All positions count from the middle of the trolley, along the shaft.
- The shaft drives both sides of a gantry trolley together, so that it runs square.
- A gearbox with a 30 mm keyed hollow shaft sits from -64 to +83.
- Self-aligning bearings of 30 mm bore sit against the inner faces of side plates at ±840. Their balls run at about ±825.
- Pinions of 30 mm bore, with hubs from ±858 to ±912, mesh with racks at ±897. Pitch radius is 90 mm. Both hubs point inward, and each pinion has a tooth centred on its keyway.
- All three hubs take keys of 8 x 7 x 40 mm (DIN 6885).
- The teeth of both pinions must line up.
- Drive force is 1300 N, with peaks of 2600 N that one pinion may have to carry alone.
- One shaft a cell, 20 a year.

Every hub has a 30 mm bore, so a plain ground bar of C45 serves without any turned steps. It is 1824 mm long and ends flush with the pinions.

Three closed keyways, 8 mm wide, 4 mm deep and 40 mm long, are milled at the middle and at ±885 mm, the middles of the pinion hubs. All three face the same way. That lines up the teeth on both sides and lets the bar be milled in one clamping.

The plain bar is stressed most at the bearing next to a pinion that takes the whole peak. The tooth force of about 2770 N acts 72 mm outside it and bends the bar with 75 MPa; 234 N m of torque adds 44 MPa of shear. Together that makes about 107 MPa, which C45 carries easily. The keyways end outside the bearings, so this section is full. The middle keyway is the worst place: it sees the same torque and half the bending, but its edges raise the bending stress about 2.5 times and the shear about 1.5 times, which makes about 150 MPa. The bending reverses with every turn, so fatigue sets the limit: C45 has a tensile strength of 580 MPa or more and lasts at about 40% of that, 230 MPa, so it carries that too. With the gearbox in the middle, both halves twist alike and the trolley stays square.

The part in build123d (millimetres):

```python
"""Travel shaft."""

import math
from build123d import *

KEYS = {25: (8, 7, 4), 30: (8, 7, 4), 40: (12, 8, 5)}  # DIN 6885 by shaft: width, height, depth in the shaft
KEY_LENGTH = {25: 40, 30: 40, 40: 80}
GEAR_WIDTH = 30
PINION_KEY = 27
RACK_X = 897
TRAVEL_SHAFT = 30
TRAVEL_SHAFT_END = RACK_X + GEAR_WIDTH / 2
TRAVEL_KEYWAYS = [(k * (TRAVEL_SHAFT_END - PINION_KEY), KEY_LENGTH[TRAVEL_SHAFT]) for k in (-1, 0, 1)]
X, Y, Z = Vector(1, 0, 0), Vector(0, 1, 0), Vector(0, 0, 1)
ADD, CUT = Mode.ADD, Mode.SUBTRACT
ACROSS = {"x": (Plane.YZ, X), "y": (Plane.XZ, Y), "z": (Plane.XY, Z)}  # sketches read (y, z), (x, z) and (x, y)


def span(size, middle=0):
    return middle - size / 2, middle + size / 2


def outline(*points):
    """A sketch through corners (u, v); (u, v, radius) rounds one."""
    edges, ends = [], []
    for before, corner, after in zip(points[-1:] + points[:-1], points, points[1:] + points[:1]):
        here = Vector(*corner[:2])
        if len(corner) == 2 or not corner[2]:
            ends.append((here, here))
            continue
        back, on = (Vector(*before[:2]) - here).normalized(), (Vector(*after[:2]) - here).normalized()
        half = math.acos(back.dot(on)) / 2
        ends.append((here + back * corner[2] / math.tan(half), here + on * corner[2] / math.tan(half)))
        crown = here + (back + on).normalized() * corner[2] * (1 / math.sin(half) - 1)
        edges.append(Edge.make_three_point_arc(ends[-1][0], crown, ends[-1][1]))
    edges += [Edge.make_line(a[1], b[0]) for a, b in zip(ends, ends[1:] + ends[:1]) if (a[1] - b[0]).length > 1e-6]
    return Face(Wire(edges))


def rectangle(width, height, radius=0, about=(0, 0)):
    (u0, u1), (v0, v1) = span(width, about[0]), span(height, about[1])
    return outline((u0, v0, radius), (u1, v0, radius), (u1, v1, radius), (u0, v1, radius))


def slot(length, width, about=(0, 0), angle=0):
    return Pos(*about) * Rot(0, 0, angle) * rectangle(length, width, width / 2)


def extruded(sketches, axis, start, end, mode=ADD):
    """Extrudes one sketch or several along an axis, from start to end."""
    plane, way = ACROSS[axis]
    faces = [Pos(way * min(start, end)) * (plane * s) for s in (sketches if isinstance(sketches, list) else [sketches])]
    extrude(faces, amount=abs(end - start), dir=way, mode=mode)


def rounds(diameter, axis, start, end, spots=((0, 0),), mode=ADD):
    extruded([Pos(*spot) * Face(Wire.make_circle(diameter / 2)) for spot in spots], axis, start, end, mode)


def keyed_shaft(diameter, ends, keyways):
    """Ground bar along z with keyways (middle, length) toward +x."""
    width, _, depth = KEYS[diameter]
    rounds(diameter, "z", *ends)
    extruded([slot(length, width, (0, middle), 90) for middle, length in keyways], "x", diameter / 2 - depth, diameter / 2, CUT)


with BuildPart() as part:
    keyed_shaft(TRAVEL_SHAFT, span(2 * TRAVEL_SHAFT_END), TRAVEL_KEYWAYS)

result = part.part
```
